- What it does: joins the two blades of hand snips and lets one swing 34° against the other.
- Datum: the outer face of the front blade, under the bolt's head; depths run from there.
- Front blade: 0 to 2.8 mm deep, 8.0 mm round bore, swings on the bolt.
- Rear blade: 2.8 to 5.6 mm deep, 8.0 mm bore with two flats 6.1 mm apart. The bolt must turn with this blade, so that strokes cannot loosen the nut.
- Behind it: a disc spring, 12.5 × 6.2 mm and 0.79 mm high as set, then an M6 locking nut up to 7 mm high. Together they must press the blades together with about 80 N.
- Side load: up to 1,050 N, when a hard squeeze meets a tough stalk near the pivot.
- Play at the front blade: under 0.1 mm.
- Rain and sap, with oil at the joint.
- 50,000 a year.

The steps all get smaller from the head down, which suits cold heading. The steel is 23MnB4, hardened because the shoulder is a bearing, then ground and blackened.

The round shoulder is 7.92 mm across, giving 0.08 mm of play, and 2.6 mm long. It ends 0.2 mm inside the front blade, so the round part cannot catch on the rear blade's flats. The pressure is 1,050 / (7.92 × 2.6) = 51 MPa.

From there, flats 6.0 mm apart fit the rear blade with 0.1 mm of play. They stop 4.7 mm deep, 0.9 mm short of the blades' back. The disc spring therefore rests on the blade and not on the bolt, and the nut can set the 80 N.

A short cone leads down to the M6 thread, which starts 6.2 mm deep, ahead of the nut. At 15 mm long, the bolt passes the nut by at least 1.6 mm, so its nylon ring grips full thread.

The head is 14.5 mm across and 2.5 mm high, rounded by 1.5 mm for the hand.

CAD program (FreeCAD, mm):

```python
"""Pivot bolt."""

import FreeCAD as App
import Part
from FreeCAD import Vector

HEAD_D, HEAD_H, HEAD_ROUND = 14.5, 2.5, 1.5
BORE, BORE_PLAY = 8, 0.08
KEY_FLATS, KEY_PLAY = 6.1, 0.1  # of the rear blade's hole
THREAD, PITCH, BOLT_LENGTH, SHOULDER, KEY_END, BOLT_LEAD = 6, 1, 15, 2.6, 4.7, 0.7  # M6

shoulder, blank = (BORE - BORE_PLAY) / 2, (THREAD - 0.65 * PITCH) / 2
head = Part.makeCylinder(HEAD_D / 2, HEAD_H)
head = head.makeFillet(HEAD_ROUND, [e for e in head.Edges if e.BoundBox.ZMin > HEAD_H / 2])
bolt = head.multiFuse([
    Part.makeCylinder(shoulder, KEY_END, Vector(0, 0, -KEY_END)),
    Part.makeCone(shoulder, blank, BOLT_LEAD, Vector(0, 0, -KEY_END), Vector(0, 0, -1)),
    Part.makeCylinder(blank, BOLT_LENGTH - KEY_END - BOLT_LEAD, Vector(0, 0, -BOLT_LENGTH)),
])

flat_y = (KEY_FLATS - KEY_PLAY + BORE) / 2
flats = [
    Part.makeBox(2 * BORE, BORE, BOLT_LENGTH, Vector(-BORE, y - BORE / 2, -SHOULDER - BOLT_LENGTH))
    for y in (flat_y, -flat_y)
]
thread = Part.makeCylinder(THREAD / 2, BOLT_LENGTH - KEY_END - 1.5 * PITCH, Vector(0, 0, -BOLT_LENGTH))

result = bolt.cut(flats).fuse(thread).removeSplitter()
Part.show(result)
```
